A cat toy's furry tail needs a filling that gives it body yet lets it bend. Inside runs a nylon blade, 4 mm deep and 1.2 mm thick. Measured from the outer face of the fur's neck, the blade ends at 138 mm and the fur at 153 mm. The fur is about 2 mm thick, and inside it rounds over with 6 mm radius at the neck and 9 mm at the tip. The tail slides in and out through an opening whose lower edge is 13.5 mm below the blade's middle and whose upper edge is 15.5 mm above it. On the way it bends sideways by up to 95 degrees round an 8 mm roller. Cats bite and pull it; 60,000 a year.

Foam fills the fur, follows the blade round the roller and recovers after a bite. The piece is a plain cylinder of 22 mm, which leaves 2.5 mm over the opening's lower edge and 4.5 mm under its upper one. Only the soft hair brushes there.

Its section is the same all along, so it is cut to length from a ready-slotted profile and needs no mould. The slot is 4 × 1.2 mm, the blade's own section, so the foam can be glued to the blade's broad faces and doesn't turn on it.

The length is 134 mm, from 8 to 142 mm behind the neck's face. That is just the straight part of the fur, so the square-cut ends don't press corners into its rounded ends. The foam also runs 4 mm past the blade, and a cat that bites the tip meets something soft first.

CAD program (FreeCAD, mm):

```python
"""Tail stuffing: z runs toward the tip from the foam's own end, which lies 8 mm behind the neck's outer face."""

import FreeCAD as App
import Part
from FreeCAD import Vector

STEM_T, STEM_H = 1.2, 4
SLEEVE_L = 120
TIP_L = 33
BACKING_R = 11
FUR_T = 2
ROOT_R, TIP_R = 6, 9  # rounding of the backing's two ends
FUR_L = SLEEVE_L + TIP_L
STUFFING_FROM, STUFFING_TO = FUR_T + ROOT_R, FUR_L - FUR_T - TIP_R

length = STUFFING_TO - STUFFING_FROM
foam = Part.makeCylinder(BACKING_R, length)
stem = Part.makeBox(STEM_H, STEM_T, length, Vector(-STEM_H / 2, -STEM_T / 2, 0))

result = foam.cut(stem)
Part.show(result)
```
